- Stiffens the middle of a rubber valve diaphragm and takes its end stop. Datum: the plate's underside, bonded to the rubber.
- Below the rubber: a round seat, 29 mm bore and 36 mm outside. With the valve shut, 10 bar presses the plate down over it.
- Above: a closing spring, 16.5 mm outside and 13.9 mm inside, whose lower end is at 2 mm. It must stay centred.
- Four fixed stops on a 44 mm circle, 11.6 mm above the datum when shut. The plate must meet them after a rise of 6.5 mm, give or take 0.2 mm.
- A pilot stem can come down to 12 mm on the axis while the plate is lifted.
- Its edge must not cut the rubber, which flexes just outside 48 mm. Wet air.
- 4,000 a year.

The plate has to bridge the seat without bending. Taken as a disc resting on the seat's outer edge, 2 mm of steel sees 1.24 × 1 × 18² / 2² = 100 MPa at 10 bar, which soft DC01 sheet carries. DC01 also presses well, so a round blank is pressed to a dish, tumbled and zinc plated against the wet air.

The dish is 46 mm across. Its rim turns up to 5 mm on a generous radius, so the rubber meets a rounded corner and not a sheared edge. The same rim reaches the stops after 6.6 mm.

A pip pressed up in the middle is about 12.6 mm across at its base and sits inside the spring, which can't wander. Its top is at 4 mm, or 10.5 mm when lifted, and so clears the pilot stem.

The model, in FreeCAD:

```python
"""Backing plate. Carries the rubber over the seat; its pip centres the spring, and its raised rim meets the cover's stops."""

import math

import FreeCAD as App
import Part
from FreeCAD import Vector

PLATE_D, PLATE_T, PLATE_R, PIP_R, PIP_H = 46, 2, 3, 7, 2


def polar(centre, radius, angle):
    """The point in the XZ plane at radius from centre, angle measured from +Z towards +X."""
    return centre + Vector(radius * math.sin(angle), 0, radius * math.cos(angle))


def plate_form(inset):
    """The half section of the backing plate's outer face, less inset, from the axis to the rim."""
    pip = Vector(0, 0, PIP_H - PIP_R)
    pip_r = PIP_R + inset
    root_r = 2 * PLATE_T - inset
    rim_r = PLATE_R + PLATE_T - inset

    # The root fillet touches both the pip's sphere and the flat
    angle = math.acos((2 * PLATE_T - pip.z) / (PIP_R + 2 * PLATE_T))
    root = polar(pip, PIP_R + 2 * PLATE_T, angle)
    rim = Vector(PLATE_D / 2 - PLATE_R - PLATE_T, 0, PLATE_R + PLATE_T)

    top = polar(pip, pip_r, 0)
    pip_end = polar(pip, pip_r, angle)
    flat_start = polar(root, -root_r, 0)
    flat_end = polar(rim, rim_r, math.pi)
    rim_end = polar(rim, rim_r, math.pi / 2)
    edges = [
        Part.Arc(top, polar(pip, pip_r, angle / 2), pip_end).toShape(),
        Part.Arc(pip_end, polar(root, -root_r, angle / 2), flat_start).toShape(),
        Part.LineSegment(flat_start, flat_end).toShape(),
        Part.Arc(flat_end, polar(rim, rim_r, 3 * math.pi / 4), rim_end).toShape(),
    ]
    return edges, top, rim_end


outer, outer_top, outer_rim = plate_form(0)
inner, inner_top, inner_rim = plate_form(PLATE_T)
rim_edge = Part.LineSegment(outer_rim, inner_rim).toShape()
axis_edge = Part.LineSegment(inner_top, outer_top).toShape()
profile = Part.Wire(outer + [rim_edge] + inner[::-1] + [axis_edge])
plate = Part.Face(profile).revolve(Vector(0, 0, 0), Vector(0, 0, 1), 360)

result = plate
Part.show(result)
```
